A belt pulley on a downward motor shaft is open at its lower end. This disc closes it. Datum: the pulley's end face at z = 0, z away from the motor.
- Pulley: 37.1 mm over its tooth tips. The shaft, 14 mm across, ends level with its face and has an M5 thread 12.5 mm deep.
- The belt's lower edge runs 0.5 mm inside the face, and its back stands 1.7 mm over the tips. The belt must not slide off.
- The disc also has to press the pulley against the shaft's shoulder, even if the shaft ends slightly proud.
- All of it must pass a window 50 mm wide.
- Another belt runs 20 mm below the pulley's face.
- 3600 rpm. We need 500 a year.

One disc with one central screw does both jobs. It is 41.9 mm across, 2.4 mm over the tooth tips all round, so it covers the belt's full thickness and still goes through the window.

To press on the pulley and not on the shaft, it has a recess 14.5 mm wide and 0.5 mm deep over the shaft's end. Without that, a shaft standing slightly proud would take the screw's force and leave the pulley loose.

Behind the recess the web is 4 mm thick, 4.5 mm in all. That sinks an M5 flat head flush, so nothing sticks out toward the belt below. An M5 x 16 screw enters the shaft by 11.5 mm.

It is a round part with a central hole, so I turn it from 6061-T6 bar, part it off and countersink the back. The outer edges are broken, because the belt can rub there.

The part in FreeCAD (millimetres):

```python
"""Lift pulley flange."""

import math
import FreeCAD as App
import Part
from FreeCAD import Vector

CLEAR = {3: 3.4, 4: 4.5, 5: 5.5, 6: 6.6, 8: 9.0, 10: 11.0}
SUNK_HEAD = 2.24
LEAD_IN = 0.5
BELT_MOTOR = {"shaft_d": 14, "shaft_l": 30}  # the motor whose shaft carries the pulley
MOTOR_NECK_H = 4
BELT_PITCH = 5
PITCH_LINE = 0.57
RIM_T = 1.5
RIM_H = 2.4
LIFT_PULLEY = {"teeth": 24, "width": 16, "bore": BELT_MOTOR["shaft_d"], "hub_h": 8.5}
FLANGE_WEB, FLANGE_ROOM, FLANGE_BOLTS = 4, 0.5, {"m": 5}  # a motor pulley's lower flange is screwed to the shaft's end


def tip_radius(pulley):
    return pulley["teeth"] * BELT_PITCH / math.tau - PITCH_LINE


def chamfered(corners):
    """A turning profile of (radius, z) corners; a third number breaks that corner."""
    points = []
    for before, (r, z, *size), after in zip(corners[-1:] + corners[:-1], corners, corners[1:] + corners[:1]):
        corner = Vector(r, 0, z)
        if size:
            for other in (before, after):
                way = Vector(other[0], 0, other[1]) - corner
                way.normalize()
                points.append(corner + way * size[0])
        else:
            points.append(corner)
    return points


def turned(corners):
    """Revolves a turning profile about z."""
    points = chamfered(corners)
    half = Part.Face(Part.makePolygon(points + points[:1]))
    return half.revolve(Vector(0, 0, 0), Vector(0, 0, -1), 360)


def flange_recess(pulley):
    """The depth that keeps a lower flange off the shaft's end, so that its screw draws the pulley onto the shaft's shoulder."""
    return BELT_MOTOR["shaft_l"] - MOTOR_NECK_H - pulley["hub_h"] - RIM_T - pulley["width"] + FLANGE_ROOM


def flange_profile(pulley):
    """A motor pulley's lower flange; z = 0 lies on the pulley's open end."""
    rim, room = tip_radius(pulley) + RIM_H, (pulley["bore"] + FLANGE_ROOM) / 2
    hole, sink = CLEAR[FLANGE_BOLTS["m"]] / 2, SUNK_HEAD * FLANGE_BOLTS["m"] / 2
    floor, back = flange_recess(pulley), flange_recess(pulley) + FLANGE_WEB
    return [(hole, floor), (room, floor), (room, 0), (rim, 0, 0.3), (rim, back, LEAD_IN), (sink, back), (hole, back - sink + hole)]


pulley = LIFT_PULLEY

flange = turned(flange_profile(pulley))

result = flange
Part.show(result)
```
